Half of a split clamp that joins a flat strut to a round steel tube on a treadmill's fall-arrest arch.
- Tube: 60 in diameter, powder coated. It may not be drilled.
- The other half has two M8 threads, 38 either side of the tube's axis. The screws are put in from this half's outer side.
- The strut, 35 across the tube and 12 thick, ends on the outer face, in the middle.
- Proof load: up to 6 kN along the strut, as much as 29 degrees off square, so about 3 kN try to slide the clamp along the tube.
- Patients and therapists pass close by; no sharp corners.
- Needed: 400 a year.

Since the tube can't be drilled, friction must hold the 3 kN. Two M8 screws at 15 kN each press both halves on with 30 kN. At a friction of 0.15 on two faces that holds 9 kN.

The jaw is a block of S355, 100 wide and 25 along the tube, sawn from flat bar. It has the grade of the loaded arch and gives the strut a flat face to be welded to. The seat is milled to 60.2 with the bar lying flat in the vise. The split face stands 1 back from the tube's axis, so the two halves never meet and all the screws' force reaches the tube.

Over the tube's crown 10.9 of steel remain under the strut. The screw holes are 9, at 38 from the axis, which leaves 3.4 to the seat. The outer corners are rounded to R 5. That alone would leave the edges round the two 100 x 40 sides and the corners at the split face sharp, which won't do beside patients, so all outside edges have a chamfer of 1. The outer face stays flat for 23 along the tube, of which the strut takes 13.7 at 29 degrees off square, so there is room for its weld. The seat's own edges lie against the tube and are only deburred.

The model, in build123d:

```python
"""Strut jaw."""

from build123d import *

PLAY = 0.2
TUBE_D = 60
SLIT = 1
JAW_W = 100
JAW_H = 41
JAW_T = 25
JAW_R = 5
JAW_BEVEL = 1  # on the outside edges, which patients can touch
JAW_BORE = TUBE_D + PLAY
JAW_SCREW = 38
SIDES = (-1, 1)
FORE = (0, 1, 0)
UNDER = (Align.CENTER, Align.CENTER, Align.MAX)
CLEAR = {3: 3.4, 4: 4.5, 5: 5.5, 6: 6.6, 8: 9, 10: 11, 12: 13.5}


def facing(point, way):
    """A place whose z points along way: a screw's head looks that way."""
    return Plane(origin=point, z_dir=way).location


def holes(d, depth, way, points):
    """Holes that enter at these points, on a face that looks along way."""
    with Locations(*[facing(p, way) for p in points]):
        Cylinder(d / 2, depth, align=UNDER, mode=Mode.SUBTRACT)


def outline(points, radius=0):
    """A face through (u, v) or (u, v, corner radius); radius holds for the corners that name none."""
    with BuildSketch() as shape:
        area = sum(a[0] * b[1] - a[1] * b[0] for a, b in zip(points, [*points[1:], points[0]]))
        Polygon(*[p[:2] for p in (points if area > 0 else points[::-1])], align=None)
        for p in points:
            if r := (p[2] if len(p) > 2 else radius):
                fillet(shape.vertices().sort_by_distance((p[0], p[1], 0))[0], r)
    return shape.sketch


def jaw():
    """Half of a split clamp on a tube along z."""
    with BuildPart() as half:
        with BuildSketch():
            add(outline([(-JAW_W / 2, SLIT), (JAW_W / 2, SLIT), (JAW_W / 2, JAW_H, JAW_R), (-JAW_W / 2, JAW_H, JAW_R)]))
        extrude(amount=JAW_T / 2, both=True)
        levels = half.edges().group_by(Axis.Z)
        split_corners = half.edges().filter_by(Axis.Z).group_by(Axis.Y)[0]
        chamfer([*levels[0], *levels[-1], *split_corners], JAW_BEVEL)
        Cylinder(JAW_BORE / 2, JAW_T, mode=Mode.SUBTRACT)  # after the chamfer, so that the seat keeps its full length
    return half.part


with BuildPart() as half:
    add(jaw())
    holes(CLEAR[8], JAW_H, FORE, [(s * JAW_SCREW, JAW_H, 0) for s in SIDES])

result = half.part
```
